A small turret, carrying six punches, turns between two sheet cheeks. We need its bearing, one identical piece for each side, so 200,000 a year.

From the hub's side face, outward positive: the cheek runs from 0.2 to 1.72 mm and has a 14 mm hole. Inward, the hub has a 12 mm bore. Slugs up to 4.8 mm wide enter that bore through 5.1 mm holes centred 5.53 mm in from the face, and they must fall out to the side through your part.

Each side carries half of a 635 N cutting load, square to the axis. On the front cheek a spring presses the hub away with 10 N and tends to spread the cheeks, which this part must prevent. A window in that cheek starts 8.6 mm from the axis and must stay clear. The turret must still turn by thumb after the piece is pressed fully home.

Slugs have to leave along the axis, so the bearing is a hollow bush with a 9.5 mm bore and a rounded mouth. Its spigot, 12.05 mm in diameter and knurled, is pressed into the hub. It is 2.88 mm long and stops just short of the slug holes, so two pieces leave a 5.3 mm gap for the waste.

The journal is 13.85 mm in diameter, with 0.15 mm of play in the cheek. Its inner end is a shoulder that lands on the hub. The journal is 1.82 mm long against a 1.52 mm cheek, so pressing harder cannot pinch the sheet. Outside it a rim 16 mm across and 1 mm thick stops the cheek spreading and clears the window.

Pressure on the cheek is only 318 / (13.85 × 1.52) = 15 MPa, so soft steel C10C will do. It is headed hollow from wire, knurled and nickel plated. The knurl absorbs the heading scatter, which avoids grinding.

The part in CadQuery (millimetres):

```python
"""Hollow axle. Its shoulder lies on z = 0; the rim keeps the cheek from spreading."""

import cadquery as cq

SHEET = 1.52
PLAY = 0.2
TURRET_LEVER_W = 14.5  # over the outsides of the two cheeks
BEARING_HOLE = 14
HUB_BORE = 12
HUB_W = TURRET_LEVER_W - 2 * (SHEET + PLAY)
HUB_CHAMFER = 0.3
SLUG_HOLE = 5.1
AXLE_BORE, RIM_D, RIM_H, RIM_ROUNDS = 9.5, 16, 1, (0.8, 2.3)
JOURNAL_D, JOURNAL_L = BEARING_HOLE - 0.15, PLAY + SHEET + 0.1  # its shoulder seats on the hub, so the rim cannot pinch the cheek
SPIGOT_D, SPIGOT_L = HUB_BORE + 0.05, (HUB_W - SLUG_HOLE - PLAY) / 2  # knurled, and pressed into the hub

bore, spigot, journal, rim, top = AXLE_BORE / 2, SPIGOT_D / 2, JOURNAL_D / 2, RIM_D / 2, JOURNAL_L + RIM_H
axle = (
    cq.Workplane("XZ")
    .moveTo(bore, -SPIGOT_L)
    .lineTo(spigot - HUB_CHAMFER, -SPIGOT_L)
    .tangentArcPoint((HUB_CHAMFER, HUB_CHAMFER))
    .lineTo(spigot, 0)
    .lineTo(journal, 0)
    .lineTo(journal, JOURNAL_L)
    .lineTo(rim, JOURNAL_L)
    .lineTo(rim, top - RIM_ROUNDS[0])
    .tangentArcPoint((-RIM_ROUNDS[0], RIM_ROUNDS[0]))
    .lineTo(bore + RIM_ROUNDS[1], top)
    .tangentArcPoint((-RIM_ROUNDS[1], -RIM_ROUNDS[1]))
    .close()
    .revolve(360, (0, 0, 0), (0, 1, 0))
)

result = axle
```
